Three of these stand out from an aluminium connector barrel, and a plug's bayonet ring runs its ramps over them, pulling each with up to 120 N along the barrel. From the outer tip, which must be 2 mm across, the barrel's surface lies at 1.2 mm, a 90° countersink narrows from 4 mm there to a 2 mm hole at 2.2 mm, and the hole opens at 2.5 mm into a pocket 3.2 mm wide with a floor curved to a 5 mm radius. The barrel's bore begins at 3 mm and must stay clear for the plug; with three in each connector, 1,500 are needed a year.

A sliding ring would wear an aluminium stud, so this one is 304, turned from bar. It is also ductile enough to be rolled over.

A conical foot, 3.4 mm across, seats in the countersink and spreads the ring's pull into the aluminium. The post above it is solid. With 120 N at the very tip it would bend with 120 × 1.4 / 0.785 = 214 MPa, over the 205 MPa or so at which soft 304 yields. But the tip has a 0.2 mm chamfer, so the ramp bears on the post's side at least 0.2 mm lower, and the most it can reach is 120 × 1.2 / 0.785 = 183 MPa. That holds, with little to spare.

Only 0.3 mm of aluminium lies between countersink and pocket, and a hard riveting blow would crush it. The tail is therefore a tube, bored 1.3 mm with a 0.35 mm wall, which rolls over at a much lower force than a solid one.

The set head is 2.8 mm across and 0.25 mm thick. It follows the pocket's curved floor and stays 0.14 mm clear of the bore even at its edges.

The model, in build123d:

```python
"""Stud."""

from build123d import *

BARREL_D = 22.2
BARREL_BORE = 18.6
OVER_STUDS = 24.6
STUD_D, STUD_L, STUD_EDGE = 2, 3, 0.2
STUD_POST, FOOT_D, FOOT_SINK = 1.4, 3.4, 4
TAIL_BORE, RIVET_D, RIVET_T = 1.3, 2.8, 0.25
POCKET_R, POCKET_W, POCKET_DEPTH = 5, 3.2, 0.5
FOOT_CONE, FOOT_END = (FOOT_D - STUD_D) / 2, (OVER_STUDS - BARREL_D + FOOT_SINK - STUD_D) / 2
POCKET_FLOOR = (OVER_STUDS - BARREL_BORE) / 2 - POCKET_DEPTH
UP = (Align.CENTER, Align.CENTER, Align.MIN)
DOWN = (Align.CENTER, Align.CENTER, Align.MAX)
POCKET = Pos(0, 0, -POCKET_FLOOR - POCKET_R) * Rot(0, 90, 0)


def half_section(*points):
    """(diameter, z) points as (radius, z)."""
    return [(d / 2, z) for d, z in points]


def rims(part, d, *heights):
    """The circular edges of one diameter at the given heights."""
    return [e for e in part.edges().filter_by(GeomType.CIRCLE)
            if abs(2 * e.radius - d) < 0.001 and any(abs(e.arc_center.Z - z) < 0.001 for z in heights)]


with BuildPart() as stud:
    with Locations((0, 0, -STUD_L)):  # the riveted head takes the shape of the pocket's floor
        Cylinder(RIVET_D / 2, STUD_L, align=UP)
    with Locations(POCKET):
        Cylinder(POCKET_R, POCKET_W, mode=Mode.INTERSECT)
    with BuildSketch(Plane.XZ):
        Polygon(half_section((0, 0), (0, -STUD_L), (STUD_D, -STUD_L), (STUD_D, -FOOT_END), (FOOT_D, FOOT_CONE - FOOT_END),
                             (FOOT_D, -STUD_POST), (STUD_D, -STUD_POST), (STUD_D, 0)), align=None)
    revolve()
    with Locations(POCKET):
        Cylinder(POCKET_R - RIVET_T, POCKET_W, mode=Mode.SUBTRACT)
    with Locations((0, 0, -FOOT_END)):
        Cylinder(TAIL_BORE / 2, STUD_L, align=DOWN, mode=Mode.SUBTRACT)
    fillet(stud.edges(Select.LAST).filter_by(GeomType.BSPLINE), STUD_EDGE)
    chamfer(rims(stud, STUD_D, 0), STUD_EDGE)

result = stud.part
```
